Once the main contact of a breaker pole opens, the arc's foot must leave the moving arm and travel along a fixed rail into the arc chute. The rail also leads the arc's current to the outgoing terminal. Measure lengths from the chute's front edge towards the terminal, and heights from the underside of the terminal bar's foot.

- Chute: from 0 back to -20. The rail's upper face forms the chamber's floor, at height 0.
- Moving horn, 5 mm wide: with the contact open, its lowest point is at length 25, height 10.6.
- Rivet tube, 6 mm across, standing across the rail's path: centre at length 17, height 1.
- Resistor case: length 30.5 to 61, its underside at height 0.2.
- Terminal bar's foot, tinned copper, 19 mm wide: from length 62 to 71, joined from above.
- Insulating partition below, 1.3 mm under height 0.
- Housing ribs at both edges of the rail: 14.1 mm apart, midway across the 27 mm wide pole.
- Load: short-circuit current for a few milliseconds; none in normal service.
- 300,000 a year.

The rail carries current only while an arc burns, so steel will do. It is stamped from DC01, 1.2 mm thick and 14 mm wide, and copper-plated. The thickness just fits the 1.3 mm between the partition and height 0.

From the chute it runs level, then climbs at about 41 degrees to a flat 8 mm higher. There its face is 2.6 mm below the open horn, close enough for the arc's foot to step across. The slope then leads the foot down to the chute without a sharp corner in its way. The same hump carries the strip over the rivet tube.

Behind the hump the arc has no business, so the strip drops straight down and passes under the resistor case with 0.2 mm to spare. Its last 9 mm lie flat under the terminal bar, to be soldered: the bar's copper carries off too much heat for a sure spot weld.

One strip thus serves as chute floor, ramp and conductor, with no joint in the arc's path. The bends have an inside radius of 1.2 mm, equal to the thickness.

CAD program (OpenSCAD, mm):

```openscad
// Arc runner. x is the brief's length plus 16.5, y its height plus 24;
// z runs across the pole from one flank.

$fn = 96;

POLE = 27;
STRIP_Z = [6.5, POLE - 6.5];

path = [[-2, 23.4], [25, 23.4], [34.3, 31.4], [45.6, 31.4], [45.6, 23.4], [87.5, 23.4]];
thick = 1.2;
radius = 1.2;  // inside of the bends

function heading(a, b) = atan2(b.y - a.y, b.x - a.x);
function left(angle) = [-sin(angle), cos(angle)];

// Arc around the corner b, at a distance to the left of the centre line.
function bend(a, b, c, r, distance) =
    let (
        u = (b - a) / norm(b - a),
        v = (c - b) / norm(c - b),
        start = heading(a, b),
        turn = atan2(cross(u, v), u * v),
        side = sign(turn),
        centre = b - u * r * tan(abs(turn) / 2) + side * r * left(start),
        steps = ceil($fn * abs(turn) / 360)
    )
    [for (i = [0 : steps]) centre + (distance - side * r) * left(start + turn * i / steps)];

// One edge of the strip, from the first point of the path to the last.
function edge(path, r, distance) =
    let (last = len(path) - 1)
    concat(
        [path[0] + distance * left(heading(path[0], path[1]))],
        [for (i = [1 : last - 1]) each bend(path[i - 1], path[i], path[i + 1], r, distance)],
        [path[last] + distance * left(heading(path[last - 1], path[last]))]
    );

module strip(path, thick, radius, z) {
    r = radius + thick / 2;
    one = edge(path, r, thick / 2);
    other = edge(path, r, -thick / 2);
    translate([0, 0, z[0]])
        linear_extrude(height = z[1] - z[0])
            polygon(concat(one, [for (i = [len(other) - 1 : -1 : 0]) other[i]]));
}

strip(path, thick, radius, STRIP_Z);
```
